Rear stiffener of a laser cutter's steel lid. It also houses two sliding hinge pins, so the lid can be hung and removed in place.

Datum: the hinge axis, at the middle of the lid's width.

- The lid's 1.5 mm top skin lies 12.5 mm above the axis, and its rear edge 20 mm behind.
- Side cheeks, inner faces 925 mm apart, are welded to the ends.
- Pins: 12 mm across, 190 long. Each has two M6 threads from below, 30 mm apart and centred 310 mm from the middle when the pin is out. It must draw back at least 9 mm and lock again. An 18 mm washer, screwed to its outer end, limits the end play against the bush, and comes off before the pin is drawn back.
- Each cheek takes the pin's 1,030 N landing load, 6 mm from the bush; the pin's inner end must be held straight.
- Two lamp clips hang below at ±200 mm, on M3 screws.
- 300 a year.

A channel of 1.5 mm DC01, 40 wide and 20 high, opens upward, and the lid's skin closes it. Together they form a box that resists twist, with no tube to buy. The slots and holes are laser-cut while the blank is flat.

The pins lie on the channel's floor, which puts their axis 12.5 mm under the skin. Each is held by two M6 screws through a slot 65 long and 7 wide. The screw centres have 65 - 6 = 59 mm, less their 30 mm spacing, so a pin moves 14.5 mm each way. That covers the 9 mm needed to free the lid, and lets the end play be set.

With the cheek taking the main load, the screws hold only the lever effect: 1,030 x 6 / 138 = 45 N. Thin sheet is enough for that.

The clips' holes are 5 mm, for M3 rivet nuts, as the floor is too thin to tap.

The model, in CadQuery:

```python
"""Lid rear rail. A channel, which the skin closes. The origin is the middle of its section, 2.5 mm above the hinge axis."""

import cadquery as cq

RIVET_NUT = {3: (5, 7, 3.7), 4: (6, 8.5, 4.5), 5: (7, 9.5, 5.5), 6: (9, 11, 6.5), 8: (11, 13, 8.5)}  # flush rivet nuts: hole, length as set, thread
T = 1.5
LID_HALF = 464
LID_RAIL = (40, 20)
LID_SLOT = (65, 7)
LID_SLOT_X = 310
LID_IN = LID_HALF - T
CLIP_X = 200

w, h = LID_RAIL[0] / 2, LID_RAIL[1] / 2

# the inside radius of the bends is one thickness
inside = (
    cq.Workplane("XY", origin=(0, 0, T))
    .box(2 * LID_IN, 2 * (w - T), 2 * h)
    .edges("|X and <Z")
    .fillet(T)
)
channel = (
    cq.Workplane("XY")
    .box(2 * LID_IN, 2 * w, 2 * h)
    .edges("|X and <Z")
    .fillet(2 * T)
    .cut(inside)
)

holes = (
    cq.Workplane("XY", origin=(0, 0, -h))
    .pushPoints([(-LID_SLOT_X, 0), (LID_SLOT_X, 0)])
    .slot2D(*LID_SLOT)  # the hinge pins are slid and locked through these
    .pushPoints([(-CLIP_X, 0), (CLIP_X, 0)])
    .circle(RIVET_NUT[3][0] / 2)
    .extrude(T)
)

result = channel.cut(holes)
```
